On each side of a delivery robot, a rocking arm with a driven wheel swings on a pin under the deck. This part hangs the pin from the deck. Datum: middle of the pin's axis; x along the pin, y along the travel, z up.

- Deck: 4.76 mm steel plate, underside at z = 73.2, drilled to suit; screws reached from above.
- Arm: 18 mm wide at the pin, rising 17 mm above it, swinging 6 degrees one way and 7 the other.
- Two flanged bushes carry the pin, one each side of the arm: 15.875 mm outside, 15.9 long, flange 1.6 thick. Total side play 0.4 mm. They must line up.
- Load: 170 N up, with a 25 N m couple about y from the offset wheel and tyre scrub.
- Room: y = -42 to 28 between rubber stops; x = ±30 beside the chassis.
- The wheel must track straight. 4,000 a year.

The part is the same section all along y, so I extrude it in 6063-T6 and saw it to 50 mm. A casting would need the same machining, and a bent bracket wouldn't hold two bushes in line.

The section is an H, 53.6 mm wide. Its 16 mm cheeks take the full length of the bushes. A 10 mm web starts 24 mm above the pin; at full swing the arm rises to about 20 mm there, so it clears.

The couple loads the bushes, 37.5 mm apart between centres, with 667 N; half the upward load makes it about 750 N. Over the bush's area that is under 4 MPa.

An extruded gap varies too much for 0.4 mm of play, so the lower slot carries stock and is milled to 21.6 mm: arm, two flanges and play. Both seats are reamed in one pass. Four M5 threads in the top take the screws, and two 5 mm dowels square the fork to the deck, so the wheel tracks straight.

CAD program (CadQuery, mm):

```python
"""Rocker fork. Drawn along its extrusion, about the pin: here y points up and z along the travel. Its slot is milled, both bushes' seats are reamed in one pass, and two dowels square it to the deck."""

import math
import cadquery as cq

LEAD_IN = 0.4
TAPPED = 12
DRILLED = 17
PLATE = 4.76
ROCKER_Z = 105
GUIDE_D = 15.875
GUIDE_FLANGE = 1.6
ROCKER_PLAY = 0.4
ROCKER_FACED = 18
MILL_STOCK = 0.5
FORK_LONG, FORK_CHEEK, FORK_WEB, FORK_THROAT, FORK_HOLES_Y, DOWEL, DOWEL_DEEP = 50, 16, 10, 24, 18, (5, 12), 9
DECK_Z = 183


def tan(angle):
    return math.tan(math.radians(angle))


def tapped_hole(thread, tapped=TAPPED, drilled=DRILLED):
    """A tapped hole with its drilled core, down from the origin along y."""
    core = {4: 3.3, 5: 4.2}[thread] / 2
    return (
        cq.Workplane("XY")
        .polyline([(0, 0), (thread / 2, 0), (thread / 2, -tapped), (core, -tapped), (core, core / tan(59) - drilled), (0, -drilled)])
        .close()
        .revolve(360, (0, 0), (0, 1))
    )


def pair(points):
    return [(side * x, y) for side in (1, -1) for x, y in points]


UNDER_DECK = DECK_Z - PLATE
FORK_SLOT = ROCKER_FACED + 2 * GUIDE_FLANGE + ROCKER_PLAY
FORK_WIDE = FORK_SLOT + 2 * FORK_CHEEK
FORK_SCREWS, FORK_DOWELS = (pair([((FORK_SLOT + FORK_CHEEK) / 2, y) for y in row]) for row in ((-FORK_HOLES_Y, FORK_HOLES_Y), (0,)))
FORK_HIGH, FORK_LOW = UNDER_DECK - ROCKER_Z, -GUIDE_D / 2 - 7  # from the pin to the deck, and to the cheeks' ends


def fork_blank():
    """An H, with stock in its lower slot."""
    half, slot, web = FORK_WIDE / 2, FORK_SLOT / 2, FORK_THROAT + FORK_WEB
    right = [
        (slot, web),
        (slot, FORK_HIGH),
        (half, FORK_HIGH),
        (half, FORK_LOW),
        (slot - MILL_STOCK, FORK_LOW),
        (slot - MILL_STOCK, FORK_THROAT - MILL_STOCK),
    ]
    web_corners = cq.selectors.BoxSelector((-slot - 1, web - 1, -1), (slot + 1, web + 1, 1))
    slot_mouth = cq.selectors.BoxSelector((-slot, FORK_LOW - 1, -1), (slot, FORK_LOW + 1, 1))
    return (
        cq.Workplane("XY")
        .polyline(right + [(-x, y) for x, y in reversed(right)])
        .close()
        .extrude(FORK_LONG / 2, both=True)
        .edges("|Z").edges(web_corners).fillet(3)
        .edges("|Z and >Y").fillet(1)
        .edges("|Z and <Y and (<X or >X)").fillet(3)
        .edges("|Z").edges(slot_mouth).fillet(1.5)
    )


slot = (
    cq.Workplane("XY")
    .box(FORK_SLOT, FORK_THROAT - FORK_LOW + 1, 2 * FORK_LONG)
    .translate((0, (FORK_THROAT + FORK_LOW - 1) / 2, 0))
)
bore = cq.Workplane("YZ").circle(GUIDE_D / 2).extrude(FORK_WIDE, both=True)
part = fork_blank().cut(slot).cut(bore)
part = part.faces(">X").edges("%CIRCLE").chamfer(LEAD_IN)

for x, z in FORK_SCREWS:
    part = part.cut(tapped_hole(5).translate((x, FORK_HIGH, z)))

dowels = (
    cq.Workplane("XZ", origin=(0, FORK_HIGH, 0))
    .pushPoints(FORK_DOWELS)
    .circle(DOWEL[0] / 2)
    .extrude(DOWEL_DEEP)
)
result = part.cut(dowels)
```
